Turning this screw from the front of a hand plane moves the toe of its sole both ways, while the screw itself stays put. From the plane's front face, a fixed 3 mm dowel stands across the screw at 4.5 mm, its end 3.55 mm above the axis; the toe's M8 × 0.75 thread starts at 10.6 mm and is 9.1 mm deep, and the toe travels 1.5 mm forward and 1.4 mm back from there. The room around the screw ahead of that thread is 13 mm wide, and nothing may stand out in front. A screwdriver may put 1 N·m on it, sawdust and damp get in, and 3,000 a year are wanted.

The dowel has to hold the screw in both directions, so the head carries a groove 3.1 mm wide around it, with 0.1 mm of end play. The groove's floor is 6.5 mm across and stays 0.3 mm off the dowel's end.

The head is 12 mm across and 9 mm long. With the toe fully forward, the toe's thread starts at 9.1 mm, so 0.1 mm remains. The threaded end is 8 mm long; with the toe fully back, 5 mm of it is still in the toe. One turn moves the toe 0.75 mm.

The neck in the groove is the weak section. At 1 N·m the thrust is 1 / (0.2 × 0.008) = 625 N, and the dowel takes it about 4.8 mm off the axis. That gives 111 MPa in bending and 19 MPa direct, 130 MPa together, which 303 stainless bears. It is turned from bar, with a thread relief behind the head and a 1.6 mm driver slot in front.

The model, in CadQuery:

```python
"""Adjusting screw."""

import cadquery as cq

DRIVE_W = 1.6
DRIVE_DEPTH = 1.6
ADJUST_D = 8
ADJUST_PITCH = 0.75
ADJUST_L = 8
ADJUST_HEAD_D = 12
ADJUST_HEAD_L = 9
ADJUST_RELIEF_D = 7
GROOVE_D = 6.5
GROOVE_W = 3.1
DOWEL_X = 4.5


def groove(d, z, width):
    return cq.Workplane("XY", origin=(0, 0, z)).circle(15).circle(d / 2).extrude(width)


head = (
    cq.Workplane("XY")
    .circle(ADJUST_HEAD_D / 2)
    .extrude(ADJUST_HEAD_L)
    .faces("<Z")
    .chamfer(0.4)
    .faces(">Z")
    .chamfer(0.3)
)
thread = (
    cq.Workplane("XY", origin=(0, 0, ADJUST_HEAD_L))
    .circle(ADJUST_D / 2)
    .extrude(ADJUST_L)
    .faces(">Z")
    .chamfer(0.6)
)
drive = cq.Workplane("XY").rect(2 * ADJUST_HEAD_D, DRIVE_W).extrude(DRIVE_DEPTH)

screw = (
    head.union(thread)
    .cut(groove(GROOVE_D, DOWEL_X - GROOVE_W / 2, GROOVE_W))
    .cut(groove(ADJUST_RELIEF_D, ADJUST_HEAD_L, 2 * ADJUST_PITCH))
    .cut(drive)
)

result = screw
```
